A Peltier module heats or cools a block of sample tubes. This part passes heat between the module's lower face and room air. When cooling, it sheds the module's 42 W plus the heat drawn from the block.

In mm from the middle of that face, x across the unit, z up:
- Module: 40 x 40, needs a seat flat to 0.05. An 80 x 54 foam gasket surrounds it.
- Clamps: M3 screws from below at (±31, ±11.4), 350 N each, in insulating bushes with 4.2 mm shanks and 8 mm flanges, with 9 mm washers below them.
- Collar: four legs, 9 across, stand at z 0 on (±44.5, ±25.5). Their M3 screws carry this part and all that is fixed to it.
- Fan: 60 square, blowing up, top face at z -27.5, M3 screws at (±25, ±25).
- Thermal cut-out: 7 x 15 x 3.2, bonded to the front side, close under the module.

Air leaves through slots in both side walls, at least 102 apart. Yearly need: 3,000.

Plate and fins should be one piece, as a joint between them would resist the heat. An extrusion in 6063 gives that. It is sawn to 100 mm, and the module's seat is milled flat.

The 4 mm plate is 100 x 60 mm because the collar's legs reach 49 and 30 mm from the middle. Ten 1.2 mm fins and two 2 mm outer legs, all 23.5 mm high, run toward the side slots. They offer about 12 x 2 x 23.5 x 100 = 56,400 mm² to the air. The sink's temperature is to be tested.

The fins also stiffen the plate against the clamps. Alone, it would see 700 x 21 / (60 x 4² / 6) = 92 MPa at the middle.

At 3.8 mm pitch the clamp screws fall midway between fins. Each 9.6 mm seat, which passes the washer, then cuts two fins; on a fin's line it would cut three.

The outer legs end in 4.5 mm flanges, threaded for the fan. A ledge on each leg forms a 7.4 mm groove under the plate; the front one takes the cut-out.

CAD program (CadQuery, mm):

```python
"""Heat sink. Origin in the middle of the module's seat."""

import cadquery as cq

M3 = 3
SINK_L, SINK_W, SINK_T = 100, 60, 4
FINS, FIN_PITCH, FIN_T, FIN_H, FIN_R = 10, 3.8, 1.2, 23.5, 0.5
LEG_T, FLANGE_Y, FLANGE_T = 2, 29, 4.5  # the outer fins carry the fan
LEG_Y = (FINS + 1) / 2 * FIN_PITCH - FIN_T / 2
CLAMPS = [(x, y * FIN_PITCH) for x in (-31, 31) for y in (-3, 3)]
BUSH_HOLE_D = 4.4
SEAT_D = 9.6
SEAT_DEPTH = 0.5
CUTOUT_W = 7
CUTOUT_T = 3.2
GROOVE_W = CUTOUT_W + 0.4  # in the sink's side, for the cut-out that guards the hot side when cooling
FAN_PITCH = 50
FAN_HOLES = [(x * FAN_PITCH / 2, y * FAN_PITCH / 2) for x in (-1, 1) for y in (-1, 1)]
LEGS = [(x, y) for x in (-44.5, 44.5) for y in (-25.5, 25.5)]  # screws into the sink


def sink_section(stock=0):
    """The extruded profile, from the module's seat downward; stock is faced off the seat."""
    bottom = -SINK_T - FIN_H
    fins = [((i - (FINS - 1) / 2) * FIN_PITCH, bottom + FIN_H / 2) for i in range(FINS)]

    def both_sides(width, z):
        y = LEG_Y + width / 2
        return [(-y, z), (y, z)]

    flange_w = FLANGE_Y - LEG_Y
    lip_w = LEG_T + CUTOUT_T
    return (
        cq.Sketch()
        .push([(0, (stock - SINK_T) / 2)])
        .rect(SINK_W, SINK_T + stock)
        .reset()
        .push(fins)
        .rect(FIN_T, FIN_H)
        .reset()
        .push(both_sides(LEG_T, bottom + FIN_H / 2))
        .rect(LEG_T, FIN_H)
        .reset()
        .push(both_sides(flange_w, bottom + FLANGE_T / 2))
        .rect(flange_w, FLANGE_T)
        .reset()
        .push(both_sides(lip_w, -SINK_T - GROOVE_W - FIN_T / 2))
        .rect(lip_w, FIN_T)
        .reset()
        .clean()
        .vertices("not >Y")
        .fillet(FIN_R)
        .reset()
    )


underside = (0, 0, -SINK_T - FIN_H)

result = (
    cq.Workplane("YZ")
    .placeSketch(sink_section())
    .extrude(SINK_L / 2, both=True)
    .copyWorkplane(cq.Workplane("XY"))
    .pushPoints(LEGS)
    .hole(M3, SINK_T + 1)
    .copyWorkplane(cq.Workplane("XY", origin=underside))
    .pushPoints(FAN_HOLES)
    .circle(M3 / 2)
    .cutBlind(FLANGE_T + 1)
    .copyWorkplane(cq.Workplane(cq.Plane(underside, (1, 0, 0), (0, 0, -1))))
    .pushPoints(CLAMPS)
    .cboreHole(BUSH_HOLE_D, SEAT_D, FIN_H + SEAT_DEPTH)
)
```
